A robot's wrist dock sometimes rests on a table's edge, and this part lets it slide there on five ball units, each 8 mm across and 4.5 mm deep. It also covers the mechanism under the dock block. Take the block's underside as height zero and its rear edge as the start. Two M2.5 threads lie 41 mm forward and 33 mm to each side. A 3.6 mm thick lever swings directly under the block on a 4 mm pin, 26 mm forward and 21 mm to the right, and the pin's lower end needs a seat; the lever's far end sweeps back to 3 mm from the rear edge, between 25 and 41 mm to the right. A gear hangs 2.8 mm below the block, up to 18 mm forward and 10 mm to each side. Its slot leaves the block's underside open up to 22 mm forward and 20.5 mm to each side. The resting load is 35 N, indoors, and five are needed a year.

The lever needs free height, so the plate hangs 4 mm below the block, which leaves 0.4 mm of play in all and clears the gear. It is printed in PLA on its sole, with support under the front slope and the lugs.

The plate is 31 × 78 mm and 6 mm thick, enough for ball pockets 4.8 mm deep with a 1.2 mm roof. The balls stand in one row across, 15 mm apart and 9 mm from the rear edge. Two lugs, 3 mm thick, reach forward to the threads, and round spacers on them set the 4 mm gap.

The load lies 32 mm behind the screws and would bend the lugs. Two 4 mm square feet near the rear edge therefore bear on the block and take 35 × 32 / 39 = 29 N of it. They stand 23 mm to each side, just outside the gear's slot and clear of the lever. The sole slopes up toward the front. The pin's seat is 2.5 mm deep and drilled to size.

The model, in CadQuery:

```python
"""Skid. Covers the gear and the lever. Its balls rest the dock on a table's edge, with the arm's thicker wrist beyond the edge.
The block's underside is at z = -17 and its rear edge at x = -125; forward is +x, and right is -y."""

import cadquery as cq

CLEAR = {1.6: 1.8, 2: 2.2, 2.5: 2.7, 3: 3.4, 4: 4.5, 5: 5.5, 6: 6.6}  # clearance holes by thread
GLUE_PLAY = 0.1
PILOT_PLAY = 0.1
DOCK_Z = 17
SKID_X, SKID_Y, SKID_TOP, SKID_T, SKID_SLOPE_X = (-125, -94), 39, -21, 6, -104
LUG_X, LUG_Y, LUG_W, LUG_T = -84, 33, 10, 3
SKID_FOOT_Y, SKID_FOOT_W = 23, 4
CASTER_X, CASTER_PITCH, CASTER_COUNT, CASTER_D, CASTER_L = -116, 15, 5, 8, 4.5
LEVER_AT = (-99, -21)
LEVER_PIN_D = 4
LEVER_PIN_SEAT = 2.5
SIDES = (1, -1)


def led_bore(part, d, depth, lead):
    """Cuts flat-bottomed holes with a chamfer at the mouth, at the points on the stack."""
    return part.cskHole(d, d + 2 * lead, 90, depth)


SKID_INSERTS = [(LUG_X, side * LUG_Y) for side in SIDES]

sole, gap = SKID_TOP - SKID_T, -DOCK_Z - SKID_TOP
top = cq.Workplane("XY", origin=(0, 0, SKID_TOP))
underside = cq.Workplane(cq.Plane(origin=(CASTER_X, 0, sole), xDir=(1, 0, 0), normal=(0, 0, -1)))

skid = (
    cq.Workplane("XZ")
    .polyline([(SKID_X[0], sole), (SKID_SLOPE_X, sole), (SKID_X[1], SKID_TOP - LUG_T), (SKID_X[1], SKID_TOP), (SKID_X[0], SKID_TOP)])
    .close()
    .extrude(SKID_Y, both=True)
)
skid = (
    skid.copyWorkplane(top)
    .pushPoints([((SKID_X[1] + LUG_X) / 2, side * LUG_Y) for side in SIDES])
    .slot2D(LUG_X - SKID_X[1] + LUG_W, LUG_W)
    .extrude(-LUG_T)
)
skid = (
    skid.copyWorkplane(top)
    .pushPoints([(SKID_X[1], side * LUG_Y) for side in SIDES])
    .rect(LUG_W, LUG_W)
    .extrude(-LUG_T)
)
skid = skid.copyWorkplane(top).pushPoints(SKID_INSERTS).circle(LUG_W / 2 - 1).extrude(gap)
skid = (
    skid.copyWorkplane(top)
    .pushPoints([(SKID_X[0] + SKID_FOOT_W / 2, side * SKID_FOOT_Y) for side in SIDES])
    .rect(SKID_FOOT_W, SKID_FOOT_W)
    .extrude(gap)
)
skid = skid.copyWorkplane(top.workplane(offset=gap)).pushPoints(SKID_INSERTS).hole(CLEAR[2.5])
skid = led_bore(skid.copyWorkplane(top).pushPoints([LEVER_AT]), LEVER_PIN_D + PILOT_PLAY, LEVER_PIN_SEAT, 0.3)
skid = led_bore(
    skid.copyWorkplane(underside).rarray(1, CASTER_PITCH, 1, CASTER_COUNT),
    CASTER_D + 2 * GLUE_PLAY,
    CASTER_L + 3 * GLUE_PLAY,
    0.3,
)

result = skid
```
